We need the rear closure of a forced-air power module. Measure x from the middle, z up from the case's underside, and depth forward from the case's rear edge.

The case is open at the back: side walls with inner faces at x ±65, floor top at z 1, cover underside at z 41.6. The side walls have countersunk M3 clearance holes at depth 5.5, z 10 and 30. The cover has the same at depth 5.5, x ±58, and needs something to screw into.

A circuit board's edge plug, x −52 to 50 and z 5 to 6.6, must pass through and ends at depth 2. The full-width board ends at depth 16. A socket comes in over the plug from behind.

About 10 l/s of warm air leaves here, with little back pressure. No 12.5 mm ball may enter. Yearly need: 200,000.

The panel stands at depth 13, 3 mm behind the board, so the plug lies in a recess with room for the socket. Flanges run 12.5 mm back from its top and both sides, and lie against cover and walls. They carry six M3 threads. A 1 mm sheet alone would hold two turns, so the holes are extruded into collars 2.1 mm long, which gives four.

A notch 110 mm wide, up to z 10, passes the plug with 4 mm at each end. Above it are 100 vents of 5 × 4.6 mm with 1 mm webs. They open 23 cm², so 10 l/s leaves at about 4.4 m/s, and they are far too small for the ball.

I make it from galvanised steel in a progressive die. With webs as narrow as the sheet is thick, the vents are pierced in two goes.

CAD program (FreeCAD, mm):

```python
"""Rear panel. The air leaves by its vents; the board's edge plug passes through its notch.

x and z are the brief's; y runs back from the module's front, and the case's rear edge is at y 295, so depth is 295 - y."""

import math

import FreeCAD as App
import Part
from FreeCAD import Vector

WIDTH = 132
HEIGHT = 42.4
SHEET, COVER_T, BEND_R = 1, 0.8, 1
SIDE, WALL_H, BEND = WIDTH / 2, HEIGHT - COVER_T, BEND_R + SHEET
M3 = 3
COLLAR_H = 1.1
PANEL_Y, PANEL_SCREW_Y, PANEL_END = 282, 289.5, 294.5
PANEL_SCREW_ZS, PANEL_TAB_X, PANEL_EAR = (10, 30), 58, (4, 36)
PANEL_NOTCH = (-56, 54, 10)
VENT, VENT_R, VENT_PITCH, VENT_COUNT, VENT_Z = (5, 4.6), 0.5, (6, 5.6), (20, 5), 24.7


def block(x0, y0, z0, x1, y1, z1):
    """A box between two corners."""
    return Part.makeBox(x1 - x0, y1 - y0, z1 - z0, Vector(x0, y0, z0))


def flange(at, onward, rising, width, height, t=SHEET, r=BEND_R):
    """A right-angle bend and its leg; at is the middle of the line where the outer face starts to bend."""
    normal = onward.cross(rising)
    outer, k = r + t, math.sqrt(0.5)

    def point(u, v):
        return at + onward * u + rising * v - normal * (width / 2)

    edges = [
        Part.Arc(point(0, 0), point(outer * k, outer - outer * k), point(outer, outer)).toShape(),
        Part.LineSegment(point(outer, outer), point(outer, height)).toShape(),
        Part.LineSegment(point(outer, height), point(r, height)).toShape(),
        Part.LineSegment(point(r, height), point(r, outer)).toShape(),
        Part.Arc(point(r, outer), point(r * k, outer - r * k), point(0, t)).toShape(),
        Part.LineSegment(point(0, t), point(0, 0)).toShape(),
    ]
    return Part.Face(Part.Wire(edges)).extrude(normal * width)


def collars(body, spots, inward):
    """Extruded and tapped holes; the spots lie on the outer face, inward is the direction of the way in."""
    length = SHEET + COLLAR_H
    for spot in spots:
        body = body.fuse(Part.makeCylinder((M3 + SHEET) / 2, length, spot, inward))
        body = body.cut(Part.makeCylinder(M3 / 2, length, spot, inward))
    return body


PANEL_SCREWS = [(PANEL_SCREW_Y, z) for z in PANEL_SCREW_ZS]
PANEL_TABS = [(s * PANEL_TAB_X, PANEL_SCREW_Y) for s in (-1, 1)]

half, root, depth = SIDE - SHEET - BEND, WALL_H - BEND, PANEL_END - PANEL_Y
panel = block(-half, PANEL_Y, BEND, half, PANEL_Y + SHEET, root)
panel = panel.cut(block(PANEL_NOTCH[0], PANEL_Y, BEND, PANEL_NOTCH[1], PANEL_Y + SHEET, PANEL_NOTCH[2]))
panel = panel.fuse(flange(Vector(0, PANEL_Y, root), Vector(0, 0, 1), Vector(0, 1, 0), 2 * half, depth))
for s in (-1, 1):
    ear_at = Vector(s * half, PANEL_Y, sum(PANEL_EAR) / 2)
    panel = panel.fuse(flange(ear_at, Vector(s, 0, 0), Vector(0, 1, 0), PANEL_EAR[1] - PANEL_EAR[0], depth))

vent = block(-VENT[0] / 2, PANEL_Y, VENT_Z - VENT[1] / 2, VENT[0] / 2, PANEL_Y + SHEET, VENT_Z + VENT[1] / 2)
vent = vent.makeFillet(VENT_R, [e for e in vent.Edges if e.BoundBox.YLength > SHEET / 2])
vents = [
    vent.translated(
        Vector((i - (VENT_COUNT[0] - 1) / 2) * VENT_PITCH[0], 0, (j - (VENT_COUNT[1] - 1) / 2) * VENT_PITCH[1])
    )
    for i in range(VENT_COUNT[0])
    for j in range(VENT_COUNT[1])
]
panel = panel.cut(vents)

for s in (-1, 1):
    panel = collars(panel, [Vector(s * (SIDE - SHEET), y, z) for y, z in PANEL_SCREWS], Vector(-s, 0, 0))
panel = collars(panel, [Vector(x, y, WALL_H) for x, y in PANEL_TABS], Vector(0, 0, -1))

result = panel.removeSplitter()
Part.show(result)
```
